Steel end stops sit on the guide rails of a machine's cross slide, head and hand-pushed console. Each stop shows a face 34 mm wide and 22 high to the oncoming guide block, whose flat end covers that whole face. Put something on the stop that softens the touch.

The hardest regular case is the 400 kg carriage creeping in at 100 mm/s during setting-up, shared by two stops. A runaway at 333 mm/s is different: the steel stop behind must hold that, and this part may be crushed. At most 15 mm of travel can be spared. Way oil and coolant are always about. Ten per machine, 200 a year.

Creeping contact brings 0.5 x 400 x 0.1² = 2 J, so 1 J for each stop. A plain rubber block can absorb that, and NBR stands the oil.

The block is 30 x 18 mm and 10 mm thick, cut from sheet and glued to the stop. It leaves 2 mm of steel showing all round, which gives the rubber most of the room it needs to bulge. Corners of 3 mm radius are less likely to start peeling.

With a modulus near 5 N/mm² the stiffness is 5 x 532 / 10 = 266 N/mm. One joule then presses it in by about 2.7 mm, roughly a quarter of its thickness. Rubber keeps its volume, so its mean section grows to 532 x 10 / 7.3 = 729 mm². That is about 2 mm more on every side, and about 3 mm halfway through the thickness, where it bulges most. There it hangs over the stop's edge by about 1 mm for a moment. This does no harm: the sides and top are free, and below it only touches the rail.

At 333 mm/s each block would meet 11 J, far more than it can store. It is then squeezed flat and must be replaced; the stop takes the load.

The part in build123d (millimetres):

```python
"""Buffer."""

from build123d import *

RAIL_W = 34
STOP_H = 22
BUFFER_T = 10


def outline(points, plane=Plane.XY):
    """A sketch of one polygon; a third number rounds that corner."""
    with BuildSketch(plane) as sketch:
        Polygon(*[p[:2] for p in points], align=None)
        for p in points:
            if len(p) == 3:
                fillet(sketch.vertices().sort_by_distance((p[0], p[1], 0))[0], p[2])
    return sketch.sketch


def prism(points, depth, plane=Plane.XY, mode=Mode.ADD):
    """A polygon, extruded along its plane's normal."""
    extrude(outline(points, plane), depth, dir=plane.z_dir, mode=mode)


def corners(w, h, r=0, at=(0, 0)):
    """The corners of a rectangle about a point, rounded by r."""
    return [(at[0] + i * w / 2, at[1] + j * h / 2, *([r] if r else [])) for i, j in ((-1, -1), (1, -1), (1, 1), (-1, 1))]


with BuildPart() as part:
    prism(corners(RAIL_W - 4, STOP_H - 4, 3), BUFFER_T, Plane.YZ)

result = part.part
```
